A pusher motor, 42 mm across, has to be held at the tail of a survey drone. It presses forward with up to 30 N and twists with 0.8 N m. With the motor's axis as datum, its foot has four M3 threads, 6 mm deep, on a 25 mm circle, for M3 × 8 screws from the front. The body offers a hoop facing aft, with three M3 threads: one 24 mm above the axis, two 22 mm below it and 15 mm to each side. The motor's three leads, 3 mm each, must pass forward below the motor. A pocket 44.6 mm wide, its floor 29.3 mm below the axis, surrounds the place, and a cover leaves 29 mm above. Yearly need: 100.

Everything here lies in one plane, so a flat plate does the job, cut by laser from 6061-T6. Unlike plastic, it stays stiff next to a warm motor.

Thrust presses the plate against the hoop, which leaves the three screws mainly the torque. They share it about their common centre, 6.7 mm below the axis, from which they lie 30.7, 21.5 and 21.5 mm: 0.8 N m puts about 13 N on the top screw and 9 N on each lower one. At 3 mm thick, the plate leaves 5 mm of each motor screw in the 6 mm threads.

The outline follows the motor with a 22 mm radius above and runs straight down, 44 mm wide, to 29 mm below the axis. An ear 8 mm wide carries the top screw and ends 28 mm up, just under the cover. A notch in the lower edge, 14 mm wide and 10 high, passes the three leads side by side. There is a 13 mm hole in the middle.

CAD program (CadQuery, mm):

```python
"""Firewall."""

import math
import cadquery as cq

PUSH_D = 42
PUSH_CIRCLE = 25
FIREWALL_T = 3
FIREWALL_FOOT = 29
FIREWALL_NOTCH = (14, 10)
FIREWALL_SCREWS, BOSS_D = ((0, -24), (15, 22), (-15, 22)), 8  # across and down from the pusher's axis
M3_CLEAR = 3.4


def cos(degrees):
    return math.cos(math.radians(degrees))


r = PUSH_D / 2 + 1
boss_y = FIREWALL_SCREWS[0][1]
pitch = PUSH_CIRCLE * cos(45)

boss = (
    cq.Workplane("XY")
    .center(0, boss_y / 2)
    .slot2D(abs(boss_y) + BOSS_D, BOSS_D, 90)
    .extrude(FIREWALL_T)
)
notch = (
    cq.Workplane("XY")
    .box(FIREWALL_NOTCH[0], 2 * FIREWALL_NOTCH[1], FIREWALL_T, centered=(True, True, False))
    .edges("|Z")
    .fillet(3)
    .translate((0, FIREWALL_FOOT, 0))
)

result = (
    cq.Workplane("XY")
    .moveTo(-r, 0)
    .threePointArc((0, -r), (r, 0))
    .lineTo(r, FIREWALL_FOOT)
    .lineTo(-r, FIREWALL_FOOT)
    .close()
    .extrude(FIREWALL_T)
    .union(boss)
    .cut(notch)
    .faces(">Z")
    .workplane(origin=(0, 0, 0))
    .pushPoints([(0, 0)])
    .hole(13)
    .rarray(pitch, pitch, 2, 2)
    .hole(3.2)
    .pushPoints(FIREWALL_SCREWS)
    .hole(M3_CLEAR)
)
```
